Guide rollers keep a rail vehicle centred between its two rails, and this is the running surface of one roller. It sits on a steel core 85 mm in diameter and 26 mm wide, whose axis is 50.5 mm from the rail's face and can be set 2 mm nearer or further; about 0.5 mm of play is wanted. It rolls at up to 2 m/s on the 25 mm high side of an aluminium rail head in a dry hall, takes up to 1.9 kN when a pallet is driven off sideways, and must not come loose; 240 a year.

Steel running on the aluminium would mark it, so the surface is TPU, moulded straight on to the core. Bonding over the full 26 mm width needs no groove or retaining ring.

The outside diameter is 100 mm. With the axis at 50.5 mm this gives the 0.5 mm of play at the middle of the adjustment, leaving the whole 2 mm each way for rail tolerance and wear. The tyre is then 7.5 mm thick.

Both outer edges are rounded to 2 mm. With these and the rail's own rounded edges taken off, 1.9 kN is roughly 100 N per mm of width; how the tread stands up to that in daily handovers is to be tested.

The part in CadQuery (millimetres):

```python
"""Roller tyre."""

import cadquery as cq

ROLLER_D = 100
ROLLER_W = 26
ROLLER_CORE = 85

core = ROLLER_CORE
outside = ROLLER_D
width = ROLLER_W

result = (
    cq.Workplane("XY")
    .workplane(offset=-width / 2)
    .circle(outside / 2)
    .extrude(width)
    .edges("%CIRCLE")
    .fillet(2)
    .cut(cq.Workplane("XY").circle(core / 2).extrude(width, both=True))
)
```
